Rain and mud must stay out of an electronics box that rides on a field robot. Its upper edge is a bare 1.5 mm sheet rim, 296 × 336 mm outside. A lid drops over it; inside, the lid measures 302 × 342 mm, with 1.5 mm radii where its roof meets the skirt. Four latches, of up to 300 N each, hold the lid with its roof 4 mm above the rim. Design the seal between roof and rim. It must stay in the lid when that is lifted off, and seal again after many openings. Ten are needed a year.

A thin rim that presses into something soft seals without a machined face, so this is a flat ring of closed-cell foam, glued into the lid. It is 6 mm thick when free; the 4 mm gap squeezes it by a third, which leaves it enough spring for many openings.

It is cut by laser in one piece, since a joint at a corner would be the first place to leak. Ten a year wouldn't pay for a cutting die.

Outside it measures 299 × 339 mm, 1.5 mm short of the skirt all round, so it lies flat inside the bends. The opening is 276 × 316 mm. That makes the ring 11.5 mm wide: 8.5 mm inside the rim's wall, the wall itself, and 1.5 mm outside it.

The outer margin is the weak side. With nothing but its skirt to guide it, the lid can sit up to 3 mm off centre. Beyond 1.5 mm the rim begins to leave the foam, and at 3 mm it has left it along a whole side, so the ring would seal only if the lid were centred by hand. The lid's designer is therefore asked for eight pads of hard plastic, 2 mm thick, 20 mm long and 12 mm high, glued inside the skirt, two on each side, 30 mm from the corners. Their tops lie 7 mm below the roof, clear of the foam, and their lower edges are bevelled to lead the rim in. They leave 1 mm of play, and the rim then stays on the foam with 0.5 mm to spare.

The model, in CadQuery:

```python
"""Lid gasket."""

import cadquery as cq

FOAM = 6
BOX = (296, 336, 143)
BOX_T = 1.5
GASKET_W, LID_H, LID_PLAY = 10, 42, 3  # pads in the lid's skirt leave 1 of the play
LID = (BOX[0] + 2 * (BOX_T + LID_PLAY), BOX[1] + 2 * (BOX_T + LID_PLAY), LID_H)

opening = (
    cq.Workplane("XY")
    .rect(BOX[0] - 2 * GASKET_W, BOX[1] - 2 * GASKET_W)
    .extrude(FOAM)
    .edges("|Z")
    .fillet(2)
)
gasket = (
    cq.Workplane("XY")
    .rect(LID[0] - 4 * BOX_T, LID[1] - 4 * BOX_T)
    .extrude(FOAM)
    .edges("|Z")
    .fillet(2)
    .cut(opening)
)

result = gasket
```
